This toothed bar turns thumb presses into equal piston steps in a hand pipette. Datum, slider at the top of its 50.5 mm stroke: y from the slider's upper end, positive toward the foot; depth from the bridge's front face.
- Fifty 1 mm steps, one to five per press. A pawl 4 mm wide reaches depth 4.5 and always stops at y −10.9.
- It pushes with 37 N and presses backward with 23 N, against a bar at depth 8.1.
- Slider pocket: floor at depth 3.9, 10.2 mm wide, y 1.6 to 8.5, with a 3.1 mm hole at y 5.
- Side guides 7.3 mm apart; between them, ledges 5.4 mm apart at depth 3.75, and a deck at 2.6.
- A steel strip 7 mm wide, back face at depth 3.85, slides over the bar and masks teeth. Its ramp tops at y −24.3 minus the dose. During the last whole dose, lift it 0.9 mm or more, starting 0.8 mm short of that top.
- Tooth errors share a 0.45 mm margin.
- 5 to 40 °C, ethanol wipes; 20,000 a year.

Every dose is a count of teeth, so the pitch must hold over 50 mm. PPS with 40% glass shrinks little and doesn't swell with moisture. Injection moulding forms all 56 teeth in one tool face, where machining a rack each time would cost far more.

The teeth are 0.5 mm deep. The pushed flank has about 2° of draft, and the other side slopes so that the pawl can skip back. Each tooth is 1 mm long at its root, so 37 N on the 4 mm pawl shears it at 37/(4 × 1) = 9 MPa.

The teeth lie 0.1 mm below two smooth ledges, on which the strip slides without catching. The back is at depth 8, 0.1 mm from the bar that supports it.

A lug 1 mm high lifts the strip by 0.95 mm. Its face is at y −75.1: the ramp's −24.3, less 50 mm of doses and the 0.8 mm lead. At 4.6 mm wide it passes between the bridge's ledges.

The 10 mm wide head keys into the slider, and one screw passes through it. The tail tapers to 5 mm to find the guides.

CAD program (FreeCAD, mm):

```python
"""Rack."""

import FreeCAD as App
import Part
from FreeCAD import Vector
from math import hypot, radians, sqrt, tan

WIDTH = 33
RIB_DRAFT = 0.6
LARGE_CLEAR = 3.1
DECK_END = 80
PITCH, TOOTH, TEETH, CREST, RACK_BACK, RACK_W = 1, 0.5, 56, 4, 8, 7
RACK_FACE, TOOTH_W = CREST - 0.1, 5.4  # the teeth lie sunk between two smooth ledges, on which the tongue slides
DOSES = 50
LEAD = 0.85
TONGUE_FLAT = 12.5
LOCKOUT_H, LOCKOUT_W, LOCKOUT_LEAD = 1, 4.6, 0.8  # the lug stands LOCKOUT_LEAD short of the ramp's top where the last whole dose may begin
RACK_HEAD_Y, RACK_HEAD_W = (1.7, 8.5), 10
PIVOT, REST, SWING = (26, 53.5), 8, 14
PAWL_R = 29.5
PAWL_TIP = (7.8, 12.5)
STEM_Y = 5


def turned(x, y, angle):
    return App.Rotation(Vector(0, 0, 1), angle).multVec(Vector(x, y, 0))


PAWL_PIN_END = Vector(*PIVOT, 0) + turned(-PAWL_R, 0, REST - SWING)
PAWL_L = hypot(*PAWL_TIP)
PAWL_END = PAWL_PIN_END.y + sqrt(PAWL_L**2 - (CREST + TOOTH - PAWL_PIN_END.x) ** 2)  # every dose ends here


def inset(points, distance):
    """A counterclockwise outline in (y, z) with every side moved inwards."""
    moved = []
    for i, point in enumerate(points):
        u = (point - points[i - 1]).normalize()
        v = (points[(i + 1) % len(points)] - point).normalize()
        moved.append(point + (v - u) * (distance / u.cross(v).x))
    return moved


def prism(outline, x0, x1, draft=RIB_DRAFT):
    """An outline in (y, z), drawn from depth x0 to x1 and narrowing by the draft."""
    points = [Vector(0, y, z) for y, z in outline]
    wires = []
    for x, corners in ((x0, points), (x1, inset(points, abs(x1 - x0) * tan(radians(draft))))):
        corners = [p + Vector(x, 0, 0) for p in corners]
        wires.append(Part.makePolygon(corners + corners[:1]))
    return Part.makeLoft(wires, True, True)


def across(points, width):
    """A side outline in (x, y), drawn evenly across."""
    corners = [Vector(x, y, -width / 2) for x, y in points]
    return Part.Face(Part.makePolygon(corners + corners[:1])).extrude(Vector(0, 0, width))


def make_rack():
    # From the carriage's upper end
    flank = PAWL_END - DECK_END
    lug = flank - LEAD - TONGUE_FLAT - LOCKOUT_LEAD - DOSES * PITCH
    tail, middle = lug - 3, (CREST + RACK_BACK) / 2
    half = [(tail, LOCKOUT_W / 2 + 0.2), (lug, RACK_W / 2), (RACK_HEAD_Y[0], RACK_W / 2), (RACK_HEAD_Y[0], RACK_HEAD_W / 2), (RACK_HEAD_Y[1], RACK_HEAD_W / 2)]
    # the head is keyed into the carriage; the tail tapers to find the bridge's guides
    plan = [(y, -z) for y, z in half] + half[::-1]
    rack = prism(plan, middle, RACK_FACE).fuse(prism(plan, middle, RACK_BACK)).removeSplitter()
    rack = rack.cut(across([(RACK_FACE - 0.1, tail - 0.1), (RACK_FACE + 0.8, tail - 0.1), (RACK_FACE - 0.1, lug + 0.5)], WIDTH))
    rack = rack.fuse(across([(RACK_FACE + 1, tail + 0.3), (RACK_FACE - LOCKOUT_H, lug - 0.8), (RACK_FACE - LOCKOUT_H, lug), (RACK_FACE + 1, lug + 0.4)], LOCKOUT_W)).removeSplitter()

    teeth = [(CREST - 1, flank)]
    for k in range(TEETH):
        y = flank - k * PITCH
        teeth += [(CREST, y), (CREST + TOOTH, y - 0.02), (CREST, y + 0.2 - PITCH)]  # the driving flank has 2 degrees of draft
    teeth += [(CREST, flank - TEETH * PITCH), (CREST - 1, flank - TEETH * PITCH)]
    rack = rack.cut(across(teeth, TOOTH_W))

    rack = rack.cut(Part.makeCylinder(LARGE_CLEAR / 2, RACK_BACK - RACK_FACE, Vector(RACK_FACE, STEM_Y, 0), Vector(1, 0, 0)))
    return rack.removeSplitter()


result = make_rack()
Part.show(result)
```
